This part closes the back of a servo motor round its brake and carries the resolver and an encoder bracket.

- Datum: front face and shaft axis; the rear face is at 50.5 mm.
- Front: bearing shield with a 61.94 mm spigot, 3 mm high, a 2 mm dowel at (0, -35.5), and M4 threads on a 70 mm circle at 45°.
- Brake: 52 mm across, screw heads up to 33.2 mm; gives off 10 W.
- Resolver: 37 mm case from 31.5 to 47.5 mm; 47 mm flange seated at 43 mm; three M2.5 screws on a 42.4 mm circle, at 30°, 150° and 270°.
- Rear: bracket with a 47.94 mm spigot, 3 mm high, M4 screws at (±23, ±16) and a dowel at (0, -28.5).
- Top: cable plate at 34 mm, two M3 screws 16.5 mm apart, on a 26.5 mm square gasket. A plug 13.8 x 3.1 mm must pass inside to the resolver's rear.
- Both spigots set a gear mesh, so they must be coaxial.
- Stay within 45 mm of the axis.
- 400 a year.

A closed room, a bulkhead, fins and a cable pad in one piece call for a casting. At 400 a year that means sand and A356, with one core for the inside, 1° of draft and 1.5 mm of stock on turned faces.

The front rim is 79.5 mm and takes the screws. Behind it the body drops to 67.5 mm, with notched corners so that a key reaches the screw heads; about 3 mm of wall remains there. The room is 56 mm at its mouth and narrows with the core's draft; it clears the brake by 1.9 mm in front and 1.2 mm at the rear. Five fins on each side shed its heat.

A 5.5 mm bulkhead, bored 37 mm, centres the resolver. The 48 mm recess behind it takes the bracket's spigot.

The pad on top is milled flat at 33.8 mm from the axis. A 6 x 15 mm window leads down from it into a channel 15 mm wide, which carries the plug and all leads over the resolver's flange.

The pad is cast at 36 mm and falls with the draft, which leaves 1.5 mm to mill off at the rear edge of the gasket's seat. Cast at 34.7 mm, it would leave only 0.7 mm at the front edge and 0.2 mm at the rear edge, too little for a sand casting to clean up. Its whole top behind the ramp is milled, and the ramp ends 12 mm from the front face, so that the cable clears the raised edge there as it leaves the plate.

CAD program (CadQuery, mm):

```python
"""Rear housing, built about the shaft axis as z, from its front face at z = 0 to the rear; y points to the top, where the cable plate sits.
Places ending in _X count from the motor's mounting face, 100 mm in front of this part."""

import cadquery as cq
from math import cos, hypot, radians, sin, sqrt, tan

STOCK = 1.5  # on cast faces that are turned
DRAFT = 1
LEAD = 0.5  # lead-in of the bores
PITCH = {2.5: 0.45, 3: 0.5, 4: 0.7, 5: 0.8}
CLEAR = {2.5: 2.9, 3: 3.4, 4: 4.5}
HEAD_SEAT = 7.5  # for an M4 cap screw
DOWEL_D = 2
DOWEL_DEPTH = 4.5
DOWEL_PILOT = 1.9
DOWEL_SLOT, DOWEL_LEAD = (3, 2.1, 2), 0.3  # along the radius, across it and deep: the spigot centres, the dowel only clocks
FRAME = 80
AXIS = FRAME / 2
FLANGE_T = 10
HOUSING_L = 80
SHIELD_T = 10
REAR_L = 50.5
HOUSING_X = FLANGE_T
SHIELD_X = HOUSING_X + HOUSING_L
REAR_X = SHIELD_X + SHIELD_T
SPIGOT_H = 3
SHIELD_PILOT_D = 62
SHIELD_DOWEL = (0, -35.5)
RESOLVER_D = 37
RESOLVER_CIRCLE = 42.4
RIM_D, RIM_T, RIM_SEAT, RIM_CIRCLE = 79.5, 7.2, 6.2, 70
BODY_D, BODY_HALF, BODY_NOTCH_R, BODY_FOOT_R = 67.5, 20, 6.5, 2
FINS, FIN_PITCH, FIN_T, FIN_TIP_R, FIN_END, FIN_END_R, FIN_ROOT_R = 5, 9.2, 4, 38.8, 42.5, 4, 1.3
PAD_H, PAD_SEAT, RAMP_W, RAMP_BLEND, RAMP_FROM, RAMP_TO = 36, 33.8, 28, 3.5, 3.5, 12  # the pad as cast, and as milled behind the ramp
SIGNAL_X = 134
CHANNEL_W, CHANNEL_TOP, CHANNEL_DEPTH, CHANNEL_R = 15, 28.5, 14, 3  # takes all leads over the resolver to its rear
WINDOW_L, WINDOW_OFF, WINDOW_R = 6, 6.5, 2  # under the cable cover: passes the signal plug
ROOM_D, BULKHEAD_FROM, BULKHEAD_TO, RECESS_D = 56, 37.5, 43, 48
REAR_DOWEL = (0, -28.5)
BRACKET_TAP = 9
BRACKET_SPOT = (23, 16)
PLATE_SCREWS = 16.5


def polar(radius, angle):
    return radius * cos(radians(angle)), radius * sin(radians(angle))


def ring(radius, count, start=0):
    return [polar(radius, start + 360 * k / count) for k in range(count)]


def outline(corners, plane="XY", z=0):
    """A polygon; a corner's third number is a chamfer, or a radius if it is negative."""
    points = [corner[:2] for corner in corners]
    sketch = cq.Sketch().polygon([*points, points[0]])
    for x, y, *ease in corners:
        if ease:
            corner = sketch.reset().vertices(cq.selectors.NearestToPointSelector((x, y, 0)))
            if ease[0] > 0:
                corner.chamfer(ease[0])
            else:
                corner.fillet(-ease[0])
    return cq.Workplane(plane, origin=(0, 0, z)).placeSketch(sketch.reset())


def both_sides(half):
    """A symmetric outline from its right half, which is listed upward."""
    return [*half, *[(-x, *rest) for x, *rest in reversed(half)]]


def turned(section):
    """A body turned about z, from its diameters and heights."""
    return outline([(d / 2, *rest) for d, *rest in section], "XZ").revolve(360, (0, 0, 0), (0, 1, 0))


def hole(d, depth, pilot=0.0, beyond=0.0):
    """The room of a hole from z = 0 down; with a pilot, that drill goes further and leaves its point."""
    floor = [(pilot, -depth), (pilot, -depth - beyond), (0, -depth - beyond - 0.3 * pilot)] if pilot else [(0, -depth)]
    return turned([(0, 0), (d, 0), (d, -depth), *floor])


def tapped(size, depth):
    return hole(size, depth, size - PITCH[size], 2 * PITCH[size])


def dowel_hole():
    return hole(DOWEL_D, DOWEL_DEPTH, DOWEL_PILOT, 0.7)


def dowel_slot(spot):
    """The room for a dowel's free end, in the face at z = 0; the spot is on the y axis."""
    length, width, depth = DOWEL_SLOT
    face = cq.Workplane("XY", origin=(*spot, 0))
    room = face.slot2D(length, width, 90).extrude(depth)
    lead = (
        cq.Workplane("XY", origin=(*spot, 0))
        .slot2D(length + 2 * DOWEL_LEAD, width + 2 * DOWEL_LEAD, 90)
        .extrude(DOWEL_LEAD, taper=45)
    )
    return room.union(lead)


def drill(body, room, places, z):
    """Holes that go in from the rear, at that z."""
    for x, y in places:
        body = body.cut(room.translate((x, y, z)))
    return body


RIM_SPOTS = ring(RIM_CIRCLE / 2, 4, 45)
RESOLVER_SPOTS = ring(RESOLVER_CIRCLE / 2, 3, 30)
BRACKET_SPOTS = [(sx * BRACKET_SPOT[0], sy * BRACKET_SPOT[1]) for sx, sy in ((1, 1), (-1, 1), (-1, -1), (1, -1))]
PLATE_SIDES = (PLATE_SCREWS / 2, -PLATE_SCREWS / 2)
RIM_RECESS = SPIGOT_H + 0.5
REAR_FRONT = [(ROOM_D - 6, RIM_RECESS), (SHIELD_PILOT_D, RIM_RECESS), (SHIELD_PILOT_D, 0, LEAD), (RIM_D, 0, 0.3)]
REAR_BORE = [(RECESS_D, REAR_L, LEAD), (RECESS_D, BULKHEAD_TO), (RESOLVER_D, BULKHEAD_TO, LEAD), (RESOLVER_D, BULKHEAD_FROM - 1)]


def fin_gap(y):
    """The room between the fin at that y and the next one up, with rounded roots that widen by the draft."""
    top, bottom = FIN_END + 1, RIM_T - 1
    root = FIN_ROOT_R + (top - RIM_T) * tan(radians(DRAFT))
    reach = BODY_D / 2 - 0.1 + FIN_ROOT_R
    y0 = y + FIN_T / 2 + FIN_ROOT_R
    y1 = y + FIN_PITCH - FIN_T / 2 - FIN_ROOT_R
    x0, x1 = sqrt(reach ** 2 - y0 ** 2), sqrt(reach ** 2 - y1 ** 2)
    span = hypot(x1 - x0, y1 - y0)
    in_x, in_y = -root * (y1 - y0) / span, root * (x1 - x0) / span  # from the centres of the roots to the floor
    return (
        cq.Workplane("XY", origin=(0, 0, top))
        .moveTo(FIN_TIP_R + 6, y0 - root)
        .lineTo(x0, y0 - root)
        .tangentArcPoint((x0 + in_x, y0 + in_y), relative=False)
        .lineTo(x1 + in_x, y1 + in_y)
        .tangentArcPoint((x1, y1 + root), relative=False)
        .lineTo(FIN_TIP_R + 6, y1 + root)
        .close()
        .extrude(bottom - top, taper=DRAFT)
    )


def cooling_fins():
    rows = [(k - (FINS - 1) / 2) * FIN_PITCH for k in range(FINS)]
    tips = [sqrt((FIN_TIP_R - FIN_T / 2) ** 2 - y ** 2) for y in rows]
    # a web joins the fins, and the gaps are cut out of it
    web = [(tip - 0.1, y + side * (FIN_T / 2 + 0.1)) for tip, y in zip(tips, rows) for side in (-1, 1)]
    fins = outline(both_sides(web), z=RIM_T).extrude(FIN_END - RIM_T)
    for tip, y in zip(tips, rows):
        fin = cq.Workplane("XY", origin=(0, y, RIM_T)).slot2D(2 * tip + FIN_T, FIN_T).extrude(FIN_END - RIM_T, taper=DRAFT)
        fins = fins.union(fin)
    for y in rows[:-1]:
        gap = fin_gap(y)
        fins = fins.cut(gap).cut(gap.rotate((0, 0, 0), (0, 0, 1), 180))
    return fins.intersect(turned([(0, 0), (2 * FIN_TIP_R + 2, 0), (2 * FIN_TIP_R - 1, FIN_END, -FIN_END_R), (0, FIN_END)]))


def rear_casting():
    """The outside of the rear housing as cast, without its core."""
    length = REAR_L + STOCK - RIM_T
    lean, slope = length * tan(radians(DRAFT)), (RIM_D / 2 - PAD_H) / (RAMP_TO - RAMP_FROM)
    body = turned([(0, 0), (RIM_D, 0), (RIM_D, RIM_T), (BODY_D, RIM_T, -BODY_FOOT_R), (BODY_D - 2 * lean, RIM_T + length), (0, RIM_T + length)])
    casting = cooling_fins().union(body)

    near, far = BODY_HALF - lean, BODY_HALF - lean + AXIS
    notch = outline([(near, near, -(BODY_NOTCH_R + lean)), (far, near), (far, far), (near, far)], z=RIM_T + length).extrude(-length, taper=DRAFT)
    for angle in (0, 90, 180, 270):
        casting = casting.cut(notch.rotate((0, 0, 0), (0, 0, 1), angle))

    pad = [(-BODY_HALF, BODY_HALF), (BODY_HALF, BODY_HALF), (BODY_HALF, PAD_H, -2), (-BODY_HALF, PAD_H, -2)]
    casting = casting.union(outline([(0.99 * x, *rest) for x, *rest in pad], z=RIM_T).extrude(length, taper=DRAFT))
    casting = casting.union(turned([(0, -STOCK), (RIM_D + 2 * STOCK + 0.4, -STOCK), (RIM_D + 2 * STOCK, RIM_T), (0, RIM_T)]))

    bevel = [(PAD_H + slope * (RAMP_TO + STOCK), -STOCK), (FRAME, -STOCK), (FRAME, RIM_T), (PAD_H + slope * (RAMP_TO - RIM_T), RIM_T)]
    casting = casting.cut(outline(bevel, "YZ").extrude(RAMP_W / 2 + 4, both=True))

    ramp = [(BODY_HALF, RIM_T), (PAD_H + slope * (RAMP_TO - RIM_T), RIM_T), (PAD_H - 2 * slope, RAMP_TO + 2), (BODY_HALF, RAMP_TO + 2)]
    foot = RAMP_W / 2 + RAMP_BLEND
    flank = [(foot + 1, BODY_HALF), (foot + 1, PAD_H - 1), (foot - 2 * RAMP_BLEND, PAD_H + 2 * RAMP_BLEND)]
    return casting.union(
        outline(ramp, "YZ")
        .extrude(BODY_HALF, both=True)
        .intersect(outline(both_sides(flank), z=RIM_T).extrude(RAMP_TO, taper=DRAFT))
    )


REAR_CORE = [(ROOM_D, -STOCK), (ROOM_D - 2, BULKHEAD_FROM, -3), (RESOLVER_D - 2 * STOCK, BULKHEAD_FROM), (RESOLVER_D - 2 * STOCK, BULKHEAD_TO + STOCK),
             (RECESS_D - 2 * STOCK - 0.4, BULKHEAD_TO + STOCK), (RECESS_D - 2 * STOCK, REAR_L + STOCK)]

housing = (
    rear_casting()
    .cut(turned([(0, -STOCK), *REAR_CORE, (0, REAR_L + STOCK)]))
    .intersect(turned([*REAR_FRONT, (RIM_D, REAR_L), *REAR_BORE]))
)

pad_cut = cq.Workplane("XY", origin=(0, PAD_SEAT, RAMP_TO)).box(2 * BODY_HALF, 3, REAR_L, centered=(True, False, False))
channel = (
    cq.Workplane("XY", origin=(0, 0, REAR_L - CHANNEL_DEPTH))
    .box(CHANNEL_W, CHANNEL_TOP, CHANNEL_DEPTH, centered=(True, False, False))
    .edges("|Z")
    .fillet(CHANNEL_R)
)
window_floor = CHANNEL_TOP - CHANNEL_R
window = (
    cq.Workplane("XY", origin=(0, (PAD_SEAT + window_floor) / 2, SIGNAL_X + WINDOW_OFF - REAR_X))
    .box(CHANNEL_W, PAD_SEAT - window_floor, WINDOW_L)
    .edges("|Y")
    .fillet(WINDOW_R)
)
plate_holes = (
    cq.Workplane("XZ", origin=(0, PAD_SEAT, SIGNAL_X - REAR_X))
    .pushPoints([(side, 0) for side in PLATE_SIDES])
    .circle(3 / 2)
    .extrude(11)
)
housing = housing.cut(pad_cut).cut(channel).cut(window).cut(plate_holes)

housing = drill(housing, hole(CLEAR[4], RIM_T), RIM_SPOTS, RIM_T)
housing = drill(housing, hole(HEAD_SEAT, RIM_T - RIM_SEAT), RIM_SPOTS, RIM_T)
housing = drill(housing, tapped(4, BRACKET_TAP), BRACKET_SPOTS, REAR_L)
housing = drill(housing, hole(2.5, 7), RESOLVER_SPOTS, BULKHEAD_TO)
housing = housing.cut(dowel_slot(SHIELD_DOWEL))
housing = drill(housing, dowel_hole(), [REAR_DOWEL], REAR_L)

result = housing
```
